For an optical rotation stage, 300 a year, design the turning table that carries the load: 100 N flat, 20 N sideways and 1 N m. Heights are from the base. It needs a 50.8 mm clear hole, four M6 and four M4 threads on Ø60, and a 1° scale. It is centred in a hub bore of Ø54 that ends at z = 13.8 and clamps a gear whose top is at z = 23.5, with eight M2.5 screws on Ø62 into the hub. A 2 mm dowel on that circle, at 33.75° from an M6 hole, rises to z = 26.6. A 2 mm cam pin hangs from it at radius 34.8, 99° from the same hole, down to z = 24.4. Both angles run anticlockwise, seen from above. The pin closes a home switch through a leaf spring 34.4 from the axis, whose top lies at z = 26.7 out to radius 36.6. The fixed housing below ends at z = 28, with a Ø75 opening. Eccentricity must stay within 0.02 mm.

Load threads, clamping screws and scale share one face, so each gets its own zone. The four M6 and four M4 alternate on Ø60, with the eight screws between them, their heads sunk below the surface. The load rests on a land of Ø74.5 that stands 0.5 proud of the scale band.

The rim is Ø91, which spaces the 360 ticks 0.8 mm apart. They are 2.8 long, with 3.7 at every fifth and 4.3 at every tenth, on a slight bevel. With ticks alone the zero would look like every other tenth tick, and no angle could be read. So every tenth tick has its figure, 2 mm high, on the flat band inside the ticks, rising clockwise from 0 at 13.5° anticlockwise from the M6 hole that the cam pin is placed from. They stand upright to a reader outside the rim, and the longest take 4.4 mm of the 6.8 from one to the next. The underside clears the housing by 0.5.

Below, a Ø67 boss presses on the gear. A Ø53.98 spigot enters the hub with 0.02 of play, so the bore can be trued by dial gauge. It ends 1 mm short of the hub's inner ledge, so the screws clamp the gear. A Ø73.2 step adds 1.5 mm of depth for the cam pin, which is pressed in with retaining compound, as an m6 pin can be 0.008 loose in an H7 hole.

It is turned on both sides from 6061-T6, drilled and black anodised, then engraved, so that the scale shows bright on black. A 10 µm layer adds 0.01 to the spigot's diameter, so that is turned to Ø53.97. It would take as much from the cam pin's hole, so that is reamed to H7 and plugged before anodising.

The model, in build123d:

```python
"""Platform."""

import math
from build123d import *

APERTURE = 50.8
EDGE = 0.3  # edge breaks and lead-ins
PLAY = 0.02  # comes off the shaft of each pilot and running fit
PITCH = {2: 0.4, 2.5: 0.45, 3: 0.5, 4: 0.7, 5: 0.8, 6: 1}
CLEARANCE = {2: 2.3, 2.5: 2.9, 4: 4.5}
DRILL_POINT = 140
HEIGHT = 28
WORM_Z = 21.5
WHEEL_FACE = 4
WHEEL_Z = WORM_Z - WHEEL_FACE / 2
WHEEL_TOP = WHEEL_Z + WHEEL_FACE
TOP = 33
PLATFORM_D, LAND_D, BEVEL_D = 91, 74.5, 82
PLATFORM_Z, BAND_Z, RIM_Z = HEIGHT + 0.5, 32.5, 32.1
LOAD_PCD, LOAD_HOLES = 60, {6: 0, 4: 45}  # four M6 and four M4 for the load
LOAD_THREAD = 6
SCREW_PCD, SCREWS, SCREW_START = 62, 8, 22.5
SCREW_SINK_D, SCREW_SEAT = 5, 29.8
SCALE_ZERO, TICKS, TICK_DEPTH = 13.5, 360, 0.15
TICK_L = {10: 4.3, 5: 3.7, 1: 2.8}
FIGURE_H, FIGURE_W, FIGURE_PITCH = 2, 1.2, 1.6  # every tenth tick is numbered
FIGURE_R = (LAND_D + BEVEL_D) / 4  # the middle of the flat band
FIGURE_PATHS = ["0135420", "135", "013245", "0132354", "023135", "102354", "1024532", "0135", "20132453", "3201354"]  # 0 to 9, by corners: 0 1 at the top, 2 3, 4 5
SEAM_HIGH = 14.8
SPIGOT_D, BOSS_D, STEP_D, STEP_Z = 54, 67, 73.2, 27
PIN_D, DOWEL_SLIP_D = 2, 2.2  # the screws carry the torque; the dowel only clocks wheel and platform
DOWEL_ANGLE, DOWEL_Z, DOWEL_L = 33.75, 14.6, 12
DOWEL_ROOM = DOWEL_Z + DOWEL_L + 0.6 - WHEEL_TOP
CAM_R, CAM_ANGLE, CAM_Z, CAM_L = 34.8, 99, 24.4, 6  # closes the switch as the scale comes up to zero


def polar(radius, angle):
    return radius * math.cos(math.radians(angle)), radius * math.sin(math.radians(angle))


def point_length(d):
    return d / 2 / math.tan(math.radians(DRILL_POINT / 2))


def drill_depth(d, thread):
    """Depth of the tap drill's full diameter for a thread of that length."""
    return thread + 1.5 * PITCH[d] + 0.2


def half_section(profile):
    """The half section of a round piece, from (diameter, z) corners."""
    return Face(Wire.make_polygon([(d / 2, 0, z) for d, z in profile]))


def stepped_hole(*steps, point=False, lead_in=EDGE):
    """A hole with a lead-in, from (diameter, depth) steps; the last one may end in the drill's point."""
    profile, above = [(0, 0), (steps[0][0] + 2 * lead_in, 0)], lead_in
    for d, depth in steps:
        profile += [(d, -above), (d, -depth)]
        above = depth
    profile.append((0, -above - point * point_length(steps[-1][0])))
    return BasePartObject(Solid.revolve(half_section(list(dict.fromkeys(profile))), 360, Axis.Z), mode=Mode.SUBTRACT)


def tapped_hole(d, thread, lead_in=0.1):
    return stepped_hole((d, thread), (d - PITCH[d], drill_depth(d, thread)), point=True, lead_in=lead_in)


def facing(at, normal):
    return Location(Plane(origin=at, z_dir=normal))


def platform_profile():
    spigot = SPIGOT_D - PLAY
    return [(APERTURE + 2 * EDGE, SEAM_HIGH), (spigot - 2 * EDGE, SEAM_HIGH), (spigot, SEAM_HIGH + EDGE), (spigot, WHEEL_TOP), (BOSS_D, WHEEL_TOP),
            (BOSS_D, STEP_Z), (STEP_D, STEP_Z), (STEP_D, PLATFORM_Z), (PLATFORM_D - 2 * EDGE, PLATFORM_Z), (PLATFORM_D, PLATFORM_Z + EDGE), (PLATFORM_D, RIM_Z),
            (BEVEL_D, BAND_Z), (LAND_D, BAND_Z), (LAND_D, TOP), (APERTURE + 2 * EDGE, TOP), (APERTURE, TOP - EDGE), (APERTURE, SEAM_HIGH + EDGE)]


def tick_length(k):
    return next(length for every, length in TICK_L.items() if k % every == 0)


def bevel_z(radius):
    return BAND_Z + (RIM_Z - BAND_Z) * (2 * radius - BEVEL_D) / (PLATFORM_D - BEVEL_D)


def groove(start, end):
    """What a 90 degree engraving point takes out between two places of its tip, in the plane y = 0."""
    rise = 2 * TICK_DEPTH
    ends = [Wire.make_polygon([(x, 0, z), (x + lean, rise, z + rise), (x + lean, -rise, z + rise)]) for (x, z), lean in ((start, -rise), (end, rise))]
    return Solid.make_loft(ends, ruled=True)


def tick(length):
    return groove(*[(r, bevel_z(r) - TICK_DEPTH) for r in (PLATFORM_D / 2 - length + TICK_DEPTH, PLATFORM_D / 2 + EDGE)])


def figure(path):
    """What the engraving takes out for one figure, in strokes as wide and deep as a tick; their floor is drawn flat."""
    line = 2 * TICK_DEPTH
    corners = [((column - 0.5) * (FIGURE_W - line), (1 - row) * (FIGURE_H - line) / 2) for row, column in (divmod(int(corner), 2) for corner in path)]
    with BuildPart(mode=Mode.PRIVATE) as strokes:
        for (x1, y1), (x2, y2) in zip(corners, corners[1:]):
            with Locations(((x1 + x2) / 2, (y1 + y2) / 2, BAND_Z)):
                Box(abs(x2 - x1) + line, abs(y2 - y1) + line, 2 * TICK_DEPTH)
    return strokes.part.solid()


figures = [figure(path) for path in FIGURE_PATHS]


with BuildPart() as platform:
    revolve(half_section(platform_profile()), Axis.Z)
    with Locations((0, 0, TOP)):
        for d, start in LOAD_HOLES.items():
            with PolarLocations(LOAD_PCD / 2, 4, start):
                tapped_hole(d, LOAD_THREAD)
        with PolarLocations(SCREW_PCD / 2, SCREWS, SCREW_START):
            stepped_hole((SCREW_SINK_D, TOP - SCREW_SEAT), (CLEARANCE[2.5], TOP - WHEEL_TOP), lead_in=0.15)
    with Locations(facing((*polar(SCREW_PCD / 2, DOWEL_ANGLE), WHEEL_TOP), (0, 0, -1))):
        stepped_hole((DOWEL_SLIP_D, DOWEL_ROOM), point=True, lead_in=0.15)
    with Locations(facing((*polar(CAM_R, CAM_ANGLE), STEP_Z), (0, 0, -1))):
        stepped_hole((PIN_D, CAM_Z + CAM_L - STEP_Z), (PIN_D - 0.1, CAM_Z + CAM_L - STEP_Z + 0.6), point=True, lead_in=0.15)
    ticks = {length: tick(length) for length in TICK_L.values()}
    add([Rot(Z=SCALE_ZERO - 360 / TICKS * k) * ticks[tick_length(k)] for k in range(TICKS)], mode=Mode.SUBTRACT)
    add([Rot(Z=SCALE_ZERO - 360 / TICKS * k) * Pos(FIGURE_R, (place - (len(str(k)) - 1) / 2) * FIGURE_PITCH, 0) * Rot(Z=90) * figures[int(digit)]
         for k in range(0, TICKS, 10) for place, digit in enumerate(str(k))], mode=Mode.SUBTRACT)

result = platform.part
```
